The topmost cover of a robot, over its display, controls and camera. Datum: the floor of the collar below, on the robot's axis; the rear is +y.

- It rests on the collar's rim, 7 mm high, radius 168 to 172 mm.
- M4 threads: (±58, 128) under the collar's 3 mm floor, and (±107, 22) at 40 mm.
- The touchscreen's glass slopes 16° down to the rear, its centre at y = 41, 44 mm high. The view is 174 × 110 mm. A 3 mm foam frame lies on the glass and seals when squeezed to 2 mm.
- Behind the screen, a stop button and a key switch in standard 22 mm panel holes, square to the same slope. Their bodies cross height 0 at (±24, 124).
- At the front a camera pod pokes out. At its back, y = −118, it is an ellipse 106 × 79 mm, centred 27 mm high.
- Someone will strike the button with 100 N.
- Spills, wiping. 1,500 a year.

Guests look down on this cover, and it has a compound shape with bosses inside, so it is injection moulded in ABS with a 3 mm wall.

The rear face is flat and lies parallel to the glass, its inside 2 mm above it. That squeezes the foam by a third, and a spill on the screen stays outside. The window is 174 × 110 mm at its inner edge and widens about 2 mm a side outward, so a finger reaches the edge of the view.

Four bosses carry the screws in 9 mm wells over 2.5 mm floors. The rear two stand either side of the controls, 34 mm from each switch's line, so a blow on the button goes almost straight into the posts. The switch holes, 22.5 mm, lean 16° from the mould's pull and are drilled in a jig.

At the front the cover sweeps down, and a hood arches over the pod with 0.6 mm of clearance at its back. The rim is notched to let the pod through.

CAD program (FreeCAD, mm):

```python
"""Crown. Its origin lies on the ground, on the robot's axis: the brief's height 0, the collar's floor, is z = 889 here."""

import math
import FreeCAD as App
import Part
from FreeCAD import Vector

WALL = 3
DRAFT = 1
BLEND, ROOT_BLEND, SHUT_LEAN = WALL / 2, 0.75, 3  # radii of the mouldings' inside corners and at the roots of bosses and collars; degrees at which a mould's halves shut
BAND_RIM = (172, 896)
BAND_FLOOR = 889
CROWN_TOP, CROWN_FLANK = 957, ((171.5, 898), (143, 924), (118, 958))
CROWN_FRONT = ((-140, 899.5), (-72.3, 936.2), (-33, CROWN_TOP))  # foot, turning point and top of the scoop
SLOPE_Y, SLOPE = -25, 16  # the rear slope that holds the screen
POD_Z, POD_ROWS = 916, ((-181, 27, 27), (-174, 34, 31), (-160, 43, 35), (-140, 50, 38), (-118, 53, 39.5))  # y, half width, half height
HOOD_Y = -122
HOOD_W = 57
HOOD_H = 46
SWITCH_D = 22
CROWN_SPACER_L = 40
SPACERS = [(s * x, y) for x, y in ((115, -92), (107, 22), (58, 128)) for s in (-1, 1)]  # front, middle and rear pairs
SCREEN_VIEW = (174, 110)
SCREEN_ALONG = 70
BUTTON_X, BUTTON_ALONG = 24, 162  # stop button and key switch, down the slope
WELL_D = 9
WELL_FLOOR = 2.5
WELL_BLEND = 0.5
CLEAR_M4 = 4.5
X, Y, Z = Vector(1, 0, 0), Vector(0, 1, 0), Vector(0, 0, 1)
SIDES = (-1, 1)


def sin(degrees):
    return math.sin(math.radians(degrees))


def cos(degrees):
    return math.cos(math.radians(degrees))


def tan(degrees):
    return math.tan(math.radians(degrees))


def ends(edge):
    """An edge's first and last points and its directions there."""
    first, last = edge.FirstParameter, edge.LastParameter
    return edge.valueAt(first), edge.valueAt(last), edge.tangentAt(first), edge.tangentAt(last)


def tangent_arc(start, way, end):
    """An arc that leaves its start that way."""
    chord = end - start
    lean = Vector(way).normalize() + Vector(chord).normalize()
    return Part.Arc(start, start + lean * (chord.Length / lean.Length ** 2), end).toShape()


def arch(y, wide, high, start):
    """The upper part of an ellipse round the pod's axis, from start degrees to the same on the other side."""
    middle = Vector(0, y, POD_Z)
    ellipse = Part.Ellipse(middle + X * wide, middle + Z * high, middle)
    return Part.ArcOfEllipse(ellipse, math.radians(start), math.radians(180 - start)).toShape()


def rounded(length, width, radius):
    """A rectangle with round corners about the origin."""
    x, y = length / 2 - radius, width / 2 - radius
    corners = [(x, y), (-x, y), (-x, -y), (x, -y)]
    arcs = [Part.makeCircle(radius, Vector(a, b, 0), Z, 90 * k, 90 * k + 90) for k, (a, b) in enumerate(corners)]
    lines = [Part.makeLine(ends(arcs[k - 1])[1], ends(arcs[k])[0]) for k in range(4)]
    return Part.Wire([edge for pair in zip(lines, arcs) for edge in pair])


def over(place):
    """All that lies over a place's xy plane."""
    return Part.makeBox(800, 800, 400, Vector(-400, -400, 0)).transformed(place.toMatrix())


def peg(at, way, d, length, draft=0.0):
    """A round peg that starts with diameter d and widens by its draft."""
    if draft:
        return Part.makeCone(d / 2, d / 2 + length * tan(draft), length, Vector(at), way)
    return Part.makeCylinder(d / 2, length, Vector(at), way)


def dished(well, way, blend):
    """A well with a radius round its floor."""
    return well.makeFillet(blend, [min(well.Edges, key=lambda e: e.CenterOfMass.dot(way))]) if blend else well


def screw_well(seat, way, length, hole=CLEAR_M4, blend=0.0):
    """The sunk room for an M4 screw's head over a floor that lies on seat."""
    return [dished(peg(Vector(seat) + way * WELL_FLOOR, way, WELL_D, length, DRAFT), way, blend), peg(Vector(seat) - way, way, hole, WELL_FLOOR + 2)]


ON_SLOPE = App.Placement(Vector(0, SLOPE_Y, CROWN_TOP), App.Rotation(X, -SLOPE))


def on_slope(x, y, z):
    """A place on the slope: across, down along it and out of it."""
    return ON_SLOPE * App.Placement(Vector(x, y, z), App.Rotation())


def crown_flank(inset=0.0):
    """The crown's flank, turned about z. Inside, it runs straight out through the rim."""
    flank = Part.Arc(*[Vector(r - 1.4 * inset, 0, z) for r, z in CROWN_FLANK]).toShape()
    start, end, start_way, end_way = ends(flank)
    foot = start - start_way * 24 if inset else Vector(CROWN_FLANK[0][0] + 0.03, 0, BAND_RIM[1])
    top = end + (end_way * 14 if inset else Vector(-8, 0, 12))
    outline = Part.makePolygon([end, top, Vector(0, 0, top.z), Vector(0, 0, foot.z), foot, start])
    return Part.Face(Part.Wire([flank] + outline.Edges)).revolve(Vector(0, 0, 0), Z, 360)


def crown_scoop(inset=0.0):
    """What lies under the crown's scooped front and its flat top."""
    foot, turn, top = CROWN_FRONT
    foot = Vector(-180, foot[0], foot[1] - 1.3 * inset)
    turn = Vector(-180, turn[0] + 0.83 * inset, turn[1] - 0.56 * inset)
    top = Vector(-180, top[0], top[1] - inset)
    toe = tangent_arc(foot, Vector(0, 1, 0.02), turn)
    brow = tangent_arc(top, Vector(0, -1, 0), turn)
    outline = Part.makePolygon([top, Vector(-180, 180, top.z), Vector(-180, 180, 880), Vector(-180, -180, 880), Vector(-180, -180, foot.z - 1), foot])
    return Part.Face(Part.Wire([toe, brow] + outline.Edges)).extrude(X * 360)


def crown_hood(inset=0.0):
    """The hood over the pod or its room, which runs out at the front."""
    bow = arch(HOOD_Y - 2 * inset, HOOD_W - inset, HOOD_H - inset, SHUT_LEAN)
    start, end, start_way, end_way = ends(bow)
    outline = Part.makePolygon([end, end + end_way * 36, start - start_way * 36, start])
    return Part.Face(Part.Wire([bow] + outline.Edges)).extrude(Y * (20 - HOOD_Y))


CROWN_WELLS = [(x, y, BAND_FLOOR + CROWN_SPACER_L * (k < 2)) for k, (x, y) in enumerate(SPACERS[2:])]


def crown_feet():
    """Stock for the rear bosses, which reach below the rim."""
    return [peg((x, y, z - 1), Z, 2 * WELL_D, BAND_RIM[1] - z + 2) for x, y, z in CROWN_WELLS if z < BAND_RIM[1]]


def crown_room():
    """The rooms under the top and under the hood. The hood's mouth leans, so that the core shuts there on the cavity at an angle."""
    back, wide, high = POD_ROWS[-1]
    above = over(on_slope(0, 0, -WALL))

    hood = crown_hood(WALL).common(crown_flank(WALL))
    hood = hood.makeFillet(BLEND, [e for e in hood.Edges if HOOD_Y - WALL < e.CenterOfMass.y < -100 and e.BoundBox.ZLength > 0.5])
    bow = arch(back + 12, wide + 0.6, high + 0.6, math.degrees(math.asin(6 / (high + 0.6))))  # the arch over the pod's back
    start, end = ends(bow)[:2]
    hood = hood.fuse(Part.Face(Part.Wire([bow, Part.makeLine(end, start)])).extrude(Y * -21))
    mouth = App.Placement(Vector(0, HOOD_Y - 0.2, POD_Z + high - 2), App.Rotation(Z, Vector(0, cos(SHUT_LEAN), -sin(SHUT_LEAN))))
    hood = hood.common(over(mouth)).cut(above)

    top = crown_scoop(WALL).cut(above)
    top = top.makeFillet(4 * WALL, [min(top.Edges, key=lambda e: (e.CenterOfMass - ON_SLOPE.Base).Length)])
    top = top.common(crown_flank(WALL).rotated(Vector(0, 0, 0), Z, -90))
    top = top.cut(Part.makeBox(40, 40, 40, Vector(-20, -190, 870)))  # a gap below the rim, where the flank's seam would cross the fillet
    top = top.makeFillet(BLEND, [
        e for e in top.Edges
        if not isinstance(e.Curve, Part.Line)
        and e.CenterOfMass.z > BAND_RIM[1] - 2
        and abs(e.CenterOfMass.z - CROWN_FLANK[0][1]) > 0.01  # the flank is smooth there
    ])

    room = hood.fuse(top).removeSplitter()
    room = room.cut([peg(at, Z, WELL_D + 4.5, 60, DRAFT) for at in CROWN_WELLS])  # bosses
    roots = [
        e for e in room.Edges
        if any(math.hypot(e.CenterOfMass.x - x, e.CenterOfMass.y - y) < 1 and e.CenterOfMass.z > z + 1 for x, y, z in CROWN_WELLS)
    ]
    return room.makeFillet(ROOT_BLEND, roots)


drilled = True

crown = crown_scoop().fuse(crown_hood())
crown = crown.makeFillet(BLEND, [  # where the hood rises from the scoop and the flat top
    e for e in crown.Edges
    if HOOD_Y + 1 < e.CenterOfMass.y < 19
    and abs(e.CenterOfMass.x) < HOOD_W + 3
    and (e.BoundBox.ZLength > 1 or e.CenterOfMass.z > CROWN_TOP - 1)
])
crown = crown.cut(over(ON_SLOPE))
crown = crown.common(crown_flank())
crown = crown.fuse(crown_feet())
crown = crown.cut(crown_room())

# notch for the pod
flanks = []
for s in SIDES:
    spline = Part.BSplineCurve()
    spline.interpolate([Vector(s * (a + 1), y, BAND_FLOOR) for y, a, b in POD_ROWS[:-1]] + [Vector(s * (POD_ROWS[-1][1] + 0.5), HOOD_Y - 0.5, BAND_FLOOR)])
    flanks.append(spline.toShape())
left, right = [ends(flank) for flank in flanks]
notch = Part.Wire([flanks[0], Part.makeLine(left[1], right[1]), flanks[1], Part.makeLine(right[0], left[0])])
crown = crown.cut(Part.Face(notch).extrude(Z * 20))

crown = crown.cut([hollow for at in CROWN_WELLS for hollow in screw_well(at, Z, 60, blend=WELL_BLEND)])

# the screen's window
window = [
    rounded(SCREEN_VIEW[0] + 2 * more, SCREEN_VIEW[1] + 2 * more, 3 + more).transformed(on_slope(0, SCREEN_ALONG, z).toMatrix())
    for z, more in ((-WALL - 0.5, 0), (1, 2.6))
]
crown = crown.cut(Part.makeLoft(window, True, True))

if drilled:  # IEC 60947-5-1 panel holes
    for s in SIDES:
        hole = Part.makeCylinder(SWITCH_D / 2 + 0.25, 10)
        crown = crown.cut(hole.transformed(on_slope(s * BUTTON_X, BUTTON_ALONG, -5).toMatrix()))

result = crown
Part.show(result)
```
